- Guides eight fork contacts into a circuit board, then guides and holds the wire holder that is pressed onto them. Live parts: must not feed a flame.
- Datum: front of the plug's nose, centre of its underside; y back, z up; mm. A bridge above the nose juts 1.4 further forward.
- Board: 8.9 wide, top at z 3.7.
- Forks: 2.3 x 0.35, turned 30 degrees, four per row at 2.4 pitch. Rows at y 22.7 (6.7 tall) and 27.7 (4.1 tall).
- Wire holder: 10.6 wide, y 20.7 to 30.2, from z 11.5 down to 5.3; its front 4.7 reaches down only to z 7.8. Cut wires stand 0.5 out in front. In the middle of its front edge is a notch 1.1 wide, 0.5 deep, down to z 10.3.
- Metal tray: about 12.2 wide inside, from y 19.2 to 35.0, floor at z 0.85, with side windows 1.8 wide at y 25.1, top edge z 3.0.
- Goes in from above, without screws. Need: 300,000 yearly.

Between a 10.6 holder and a 12.2 tray there is little room for walls. They come out 0.6 to 0.7 thick and about 7 high, so the housing is moulded in flame-retardant nylon, which fills them.

Each fork passes a close slot of 2.4 x 0.45, turned 30 degrees, so the housing sets the fork's angle while it is pressed in. A hollow shelf up to z 7.8 steadies the tall forks and fits under the holder's raised front.

The pocket widens upwards, so the holder enters easily and is lined up by the time it reaches the forks. Two keepers behind it fix its place lengthwise, and pockets in the front wall clear the cut wires. A barb 0.8 wide snaps 0.3 into the holder's notch.

Two legs, slit free of the side walls and about 5 long, hook under the top edges of the tray's windows with 0.1 of play.

CAD program (FreeCAD, mm):

```python
"""Fork housing."""

import FreeCAD as App
import Part
from FreeCAD import Vector
from math import radians, tan

SKIN = 1.1
EDGE = 0.3
PLAY = 0.1
BARB = 0.4
DRAFT = 1.0
REAR_Y = 40.1
WINDOW_TOP = 3.0
LEG_Y, LEG_WINDOW = 25.1, 1.8  # window for the fork housing
CEILING_Z = 11.6
BOARD_Z = 2.1
BOARD_T = 1.6
BOARD_TOP = BOARD_Z + BOARD_T
MANAGER_W = 10.6
MANAGER_L = 9.5
MANAGER_H = 6.2
STEP_Y = 4.7
STEP_Z = 3.7
WIRE_PITCH = 2.4
ROW_Y = (2.0, 7.0)
SLANT = 30
DETENT = (0.8, 1.2)
HOUSING_W, HOUSING_Y, HOUSING_Z, HOUSING_LOW = 12.0, (19.3, 34.9), 10.9, 8.0
SEAT_Y, SEAT_Z, KEEPER, STUB = 20.7, CEILING_Z - PLAY, 0.6, 0.5  # the manager's front and top in use, and room for its cut wire ends
LEG_GAP, LEG_ROOT, LEG_BARB, LEG_HOOK_Z = 2.9, 6.5, 0.45, WINDOW_TOP - PLAY
FORK_GUIDE = (2.4, 0.45)
POCKET = MANAGER_W / 2
WIRE_X = [(n - 1.5) * WIRE_PITCH for n in range(4)]
FORK_ROWS = [[(x, SEAT_Y + y) for x in WIRE_X] for y in ROW_Y]  # pins 3, 6, 8, 7 and 1, 2, 5, 4


def span(z, u0, u1, v0, v1):
    """A rectangle between limits."""
    return Part.makePlane(u1 - u0, v1 - v0, Vector(u0, v0, z))


def drafted(z, u0, u1, v0, v1, height, draft):
    """A block between limits that narrows upwards."""
    inset = height * tan(radians(draft))
    wedge = Part.makeWedge(
        u0, 0, -v1, -v1 + inset, u0 + inset,
        u1, height, -v0, -v0 - inset, u1 - inset,
    )
    return wedge.rotated(Vector(0, 0, 0), Vector(1, 0, 0), 90).translated(Vector(0, 0, z))


def outline(points):
    """A closed polygon."""
    return Part.makePolygon([*points, points[0]])


def symmetric(*half):
    return [*half, *[(-u, *rest) for u, *rest in half[::-1]]]


half, lean = HOUSING_W / 2, tan(radians(DRAFT / 2))
floor, shelf = SEAT_Z - MANAGER_H, SEAT_Z - STEP_Z
front, step, back = SEAT_Y - PLAY, SEAT_Y + STEP_Y - STUB, SEAT_Y + MANAGER_L + PLAY

housing = drafted(BOARD_TOP, -half, half, *HOUSING_Y, HOUSING_Z - BOARD_TOP, DRAFT / 2)

# pocket for the manager, with two keepers behind it that line it up with the forks, and lower walls beside the fanned wires
flare = MANAGER_H * lean
pocket_bottom = symmetric((POCKET, front), (POCKET, back), (POCKET - KEEPER, back), (POCKET - KEEPER, REAR_Y))
pocket_top = symmetric(
    (POCKET + flare, front - flare),
    (POCKET + flare, back + flare),
    (POCKET - KEEPER + flare, back + flare),
    (POCKET - KEEPER + flare, REAR_Y + flare),
)
pocket = Part.makeLoft(
    [
        outline([Vector(x, y, floor) for x, y in pocket_bottom]),
        outline([Vector(x, y, floor + MANAGER_H) for x, y in pocket_top]),
    ],
    True,
    True,
)
housing = housing.cut(pocket)
housing = housing.cut(
    span(BOARD_TOP, KEEPER - POCKET, POCKET - KEEPER, back + SKIN, REAR_Y).extrude(Vector(0, 0, floor - BOARD_TOP))
)
low_walls = [(back, HOUSING_Z), (back + 1.5, HOUSING_LOW), (REAR_Y, HOUSING_LOW), (REAR_Y, HOUSING_Z)]
housing = housing.cut(
    Part.Face(outline([Vector(-half, y, z) for y, z in low_walls])).extrude(Vector(2 * half, 0, 0))
)

# hollow shelf that steadies the tall forks, and a close slot that guides each fork into the board and sets its slant
housing = housing.fuse(
    span(floor, -POCKET - PLAY, POCKET + PLAY, front - PLAY, step).extrude(Vector(0, 0, shelf - floor))
)
housing = housing.cut(
    drafted(BOARD_TOP, -POCKET, POCKET, front, step - SKIN, shelf - SKIN - BOARD_TOP, DRAFT)
)
guide = Part.makeBox(
    *FORK_GUIDE, shelf - BOARD_TOP, Vector(-FORK_GUIDE[0] / 2, -FORK_GUIDE[1] / 2, BOARD_TOP)
).rotated(Vector(0, 0, 0), Vector(0, 0, 1), SLANT)
for x, y in [*FORK_ROWS[0], *FORK_ROWS[1]]:
    housing = housing.cut(guide.translated(Vector(x, y, 0)))

# grooves in the front wall
for x in WIRE_X:
    housing = housing.cut(
        span(HOUSING_LOW, x - WIRE_PITCH / 4, x + WIRE_PITCH / 4, HOUSING_Y[0] - 0.2, HOUSING_Y[0] + 0.2)
        .extrude(Vector(0, 0, HOUSING_Z - HOUSING_LOW))
    )
# and inside it, for the cut wire ends
stub_half = (WIRE_PITCH - DETENT[0]) / 2
for x in WIRE_X:
    housing = housing.cut(
        span(HOUSING_LOW, x - stub_half, x + stub_half, SEAT_Y - STUB, SEAT_Y + STUB)
        .extrude(Vector(0, 0, HOUSING_Z - HOUSING_LOW))
    )

# a barb snaps into the manager's notch when the wires are home; the mould reaches it through a window in the shelf
housing = housing.cut(
    span(BOARD_TOP, -DETENT[0] / 2, DETENT[0] / 2, front, front + DETENT[0]).extrude(Vector(0, 0, shelf - BOARD_TOP))
)
ledge = SEAT_Z - DETENT[1] + PLAY / 2
barb = [(front - PLAY, ledge), (front + BARB, ledge), (front + BARB, ledge + PLAY), (front - PLAY, HOUSING_Z)]
housing = housing.fuse(
    Part.Face(outline([Vector(-DETENT[0] / 2, y, z) for y, z in barb])).extrude(Vector(DETENT[0], 0, 0))
)

# two snap legs, slit free of the walls
slit = span(BOARD_TOP, POCKET - BARB, half, LEG_Y - LEG_GAP / 2, LEG_Y + LEG_GAP / 2).extrude(
    Vector(0, 0, LEG_ROOT - BOARD_TOP)
)
housing = housing.cut(slit).cut(slit.mirror(Vector(0, 0, 0), Vector(1, 0, 0)))
tip, inner, outer = WINDOW_TOP - LEG_WINDOW + PLAY, POCKET + (LEG_ROOT - floor) * lean, half - (LEG_ROOT - BOARD_TOP) * lean
leg_half = LEG_WINDOW / 2 - PLAY
leg_profile = [
    (inner, LEG_ROOT),
    (inner + PLAY / 2, tip),
    (half - PLAY, tip),
    (half + LEG_BARB, LEG_HOOK_Z - EDGE),
    (half + LEG_BARB, LEG_HOOK_Z),
    (half, LEG_HOOK_Z),
    (outer, LEG_ROOT),
]
leg = Part.Face(outline([Vector(x, LEG_Y - leg_half, z) for x, z in leg_profile])).extrude(Vector(0, 2 * leg_half, 0))
housing = housing.fuse(leg).fuse(leg.mirror(Vector(0, 0, 0), Vector(1, 0, 0)))

result = housing.removeSplitter()
Part.show(result)
```
